A sealed robot hull needs a ledge along each side of its top opening, to carry the lid and take its screws. Datum: the hull wall's inner face, the lid's underside, and mid-length.

- The wall is welded 5052 aluminium. The shell's end ledges leave 696 mm between them.
- Two aluminium cross members butt against the ledge 20 mm in from the wall.
- Three M6 lid screws stand 6 mm from the wall, at mid-length and 334 mm either side. They reach 10.4 mm below the lid.
- A foam gasket 8 mm wide lies 12 to 20 mm from the wall. It is 5 mm thick free and seals at 3.3 mm, with the lid down hard on metal.

The lid may put 1,200 N on one side. Rain and mud outside; water must not pass the screw holes. 50 a year.

The ledge has to weld to 5052 and hold M6 threads that are undone often, so I take 6061-T6 bar, 20 mm square. It is sawn to 695.7 mm, which leaves 0.15 mm at each end for welding.

A step 8 mm wide and 3.3 mm deep along the inner edge holds the gasket. The lid then lands on the remaining 12 mm of metal, and the foam is always squeezed from 5 to 3.3 mm however hard the screws are tightened.

The three holes stand in the middle of that land, outside the gasket. They are blind, 16 mm deep, so rain that follows a screw ends in the hole and not in the hull. The screw's 10.4 mm of engagement is 1.7 diameters, enough for aluminium. A hole only 12 mm deep would be too shallow to tap that far: the tap's lead takes the last 2 to 3 mm, so full thread would end at 9 to 10 mm, 0.4 to 1.4 mm short of the screw's end. So the 5 mm drill goes 16 mm deep, for 12 mm of full thread; that still leaves 2.5 mm of metal under its point. Drilling and tapping wait until the hull is welded, so that distortion does not shift the pattern.

The model, in FreeCAD:

```python
"""Lid rail. X runs from its inner edge to the wall at 20, Y from mid-length, Z up from the lid's underside."""

import FreeCAD as App
import Part
from FreeCAD import Vector

SIDES = (-1, 1)
WELD_GAP = 0.15
HULL_X = 230
SIDE_T = 8
WALL_X = HULL_X - SIDE_T
GASKET_GAP = 3.3
GASKET_W = 8
HATCH_FRONT, HATCH_REAR, RAIL_W, RAIL_T, RAIL_TAP, RAIL_DRILL = 8, 704, 20, 20, 12, 16
HATCH_X = WALL_X - RAIL_W
LID_SCREWS = [(side * 216, y) for side in SIDES for y in (22, 356, 690)]
RAIL_HOLES = [(x - HATCH_X, y) for x, y in LID_SCREWS if x > 0]
RAIL_MID, RAIL_L = (HATCH_FRONT + HATCH_REAR) / 2, HATCH_REAR - HATCH_FRONT - 2 * WELD_GAP

rail = Part.makeBox(RAIL_W, RAIL_L, RAIL_T, Vector(0, -RAIL_L / 2, -RAIL_T))
rail = rail.cut(Part.makeBox(GASKET_W, RAIL_L, GASKET_GAP, Vector(0, -RAIL_L / 2, -GASKET_GAP)))
# Blind, since they lie outside the gasket; the drill goes deeper than the full thread, for the tap's lead
for x, y in RAIL_HOLES:
    top = Vector(x, y - RAIL_MID, 0)
    rail = rail.cut(Part.makeCylinder(6 / 2, RAIL_TAP, top, Vector(0, 0, -1)))
    rail = rail.cut(Part.makeCylinder(5 / 2, RAIL_DRILL, top, Vector(0, 0, -1)))

result = rail
Part.show(result)
```
